Each digit of a prosthetic hand is turned by a worm and must stay where it is when the motor stops; 1,000 worms are needed a year. The steel wheel has module 0.5 and 30 teeth, 10.5 mm from the worm's axis, or 36 teeth at 12 mm. From the wheel's centre, z points away from the motor: a 4 × 8 × 3 mm ball bearing lies from z = -8.5 to -5.5, and a bush with a 2 mm bore from 3.3 to 5.3. The motor's shaft ends at z = -8.2 in a tongue 1.46 mm thick and 3.6 mm long. The worm goes in from the motor's end through an 8 mm bore, and runs in one of 7.4 mm. Thrust toward the motor, up to 660 N, leaves through the ball bearing's inner ring.

Both centre distances leave a pitch diameter of 6 mm. With a single start the lead angle is atan(0.5 / 6) = 4.8°, low enough to lock once friction exceeds about 0.08.

The worm slides on hardened steel, so it is stainless 420, turned, hardened, ground and polished. The thread is 7 mm across and 6 mm long, and passes the 8 mm bore.

Below it a 4.6 mm neck ends in a shoulder on the bearing's inner ring. The bearing's bore has a corner of about 0.15 mm, so the ring of contact runs from 4.3 to 4.6 mm. That is 2.1 mm², so 660 N is 315 MPa, which hardened steel bears. The upper journal is 1.96 mm, with 0.04 mm of play in its bush.

A slot of 1.5 × 3.5 mm takes the motor's tongue. It passes torque but lets the tongue slide, so thrust stays off the gearhead's shaft; the gearhead's nose takes it, through a thrust bearing. Its mouth is chamfered, to find the tongue blind.

The model, in build123d:

```python
"""Worm."""

import math
from build123d import *

LEAD_IN = 0.3
RUN = 0.04
JOURNAL_PLAY = 0.02  # of what slides home and is set with retaining compound
MODULE = 0.5
PRESSURE_ANGLE = 20
WORM_D, WORM_SPAN, WORM_NECK_D = 6, (-3.2, 2.8), 4.6
WORM_LEAD = math.pi * MODULE
WORM_END, WORM_SLOT, WORM_SLOT_DEEP, WORM_FLOAT = -11.5, 1.5, 3.5, 0.05
TIP_BUSH, TIP_BUSH_Z = (2, 5, 2), 3.3
LOW_BEARING = (4, 8, 3)
LOW_BEARING_Z = -8.5


def outline(plane, points, radius=0):
    """A polygon on a plane, its corners rounded."""
    with BuildSketch(plane) as sketch:
        Polygon(*points, align=None)
        if radius:
            fillet(sketch.vertices(), radius)
    face = sketch.face() if plane == Plane.XY else sketch.sketch.face()
    return face if face.normal_at().dot(plane.z_dir) > 0 else -face


def turned(points):
    """The half section (radius, z) of a round piece."""
    return outline(Plane.XZ, points)


def worm_section(stock=0):
    """stock: what is left on the two journals for grinding."""
    (low, high), tip, neck, shoulder = WORM_SPAN, WORM_D / 2 + MODULE, WORM_NECK_D / 2, TIP_BUSH_Z - WORM_FLOAT
    big, small = (LOW_BEARING[0] - JOURNAL_PLAY) / 2 + stock, (TIP_BUSH[0] - RUN) / 2 + stock
    top, seat = TIP_BUSH_Z + TIP_BUSH[2] - 0.1, LOW_BEARING_Z + LOW_BEARING[2]
    return [(0, WORM_END), (big - LEAD_IN, WORM_END), (big, WORM_END + LEAD_IN), (big, seat), (neck, seat), (neck, low), (tip, low), (tip, high), (neck, high), (neck, shoulder),
            (small, shoulder), (small, top - 0.2), (small - 0.2, top), (0, top)]


def worm_gap(r):
    """Half the width of the thread's groove at radius r."""
    return WORM_LEAD / 4 + (r - WORM_D / 2) * math.tan(math.radians(PRESSURE_ANGLE))


root, over = WORM_D / 2 - 1.25 * MODULE, WORM_D / 2 + MODULE + 0.1
path = Edge.make_helix(WORM_LEAD, WORM_LEAD, WORM_D / 2)
groove = Solid.sweep(turned([(root, -worm_gap(root)), (over, -worm_gap(over)), (over, worm_gap(over)), (root, worm_gap(root))]), path, is_frenet=True)
with BuildPart() as worm:  # single start, right hand
    revolve(turned(worm_section()), Axis.Z)
    for turn in range(-3, 3):
        add(Pos(0, 0, turn * WORM_LEAD) * Rot(0, 0, 90) * groove, mode=Mode.SUBTRACT)
    slot = [(WORM_SLOT / 2 + LEAD_IN, WORM_END), (WORM_SLOT / 2, WORM_END + LEAD_IN), (WORM_SLOT / 2, WORM_END + WORM_SLOT_DEEP)]
    extrude(outline(Plane.YZ, slot + [(-y, z) for y, z in slot[::-1]]), WORM_D / 2, both=True, mode=Mode.SUBTRACT)

result = worm.part
```
